- Post that carries a slewing lifting arm above the floor.
- Below: a floor plate, whose top is the datum. Above: a 232 mm flange, its underside 987 mm up.
- Four gussets, 220 mm high and 90° apart, brace it at the foot.
- Midway between two gussets, one above the other, it takes an air inlet (M16 x 1.5) at 40 mm and a mains inlet (M20 x 1.5) at 90 mm.
- An M10 screw goes in at 965 mm, 133° round from the inlets.
- Inside, two 9 mm leads lie in loose turns of 52 mm radius.
- Load: 1,750 N m of bending, from any direction and reversing.
- Dry, dusty hall. 150 a year.

The leads settle the shape first. Their turns need 2 × (52 + 4.5) = 113 mm clear inside, so a round tube suits, and it is equally stiff whichever way the arm points. I take 159 x 4.5 mm tube in S355, with 150 mm inside. A 114 mm tube of the same wall would leave only 105 mm.

The section modulus is 82 cm³, so 1,750 N m gives 21 MPa in the plain tube. That is low, which is right for a load that reverses with every turn of the arm.

The tube is sawn square to 987 mm and welded at both ends. The inlets screw straight into the wall: 4.5 mm holds three turns of a 1.5 mm thread, enough for fittings that carry no load. They sit low, where the gussets share the bending, and midway between two of them, where a spanner has room.

The part in CadQuery (millimetres):

```python
"""Pillar."""

import cadquery as cq

BASE_T = 20
PILLAR_D = 159
PILLAR_WALL = 4.5
PILLAR_TOP = 1007
INLET_TURN = 63
INLET_Z = (60, 110)
PILLAR_SCREW_TURN, PILLAR_SCREW_Z = -164, 985


def radial(radius, turn, z):
    """A place on a round face about z, with z out of it."""
    place = cq.Location((0, 0, 0), (0, 0, 1), turn) * cq.Location((radius, 0, z), (0, 1, 0), 90)
    return cq.Workplane(cq.Plane(place))


pillar = (
    cq.Workplane("XY")
    .circle(PILLAR_D / 2)
    .circle(PILLAR_D / 2 - PILLAR_WALL)
    .extrude(PILLAR_TOP - BASE_T)
)
for z, size in zip(INLET_Z, (16, 20)):
    # M16 x 1.5 for the shut-off valve, M20 x 1.5 for the mains socket
    pillar = pillar.cut(radial(PILLAR_D / 2, 0, z - BASE_T).circle(size / 2).extrude(-2 * PILLAR_WALL))
pillar = pillar.cut(
    radial(PILLAR_D / 2, PILLAR_SCREW_TURN - INLET_TURN, PILLAR_SCREW_Z - BASE_T)
    .circle(10 / 2)  # M10
    .extrude(-2 * PILLAR_WALL)
)

result = pillar
```
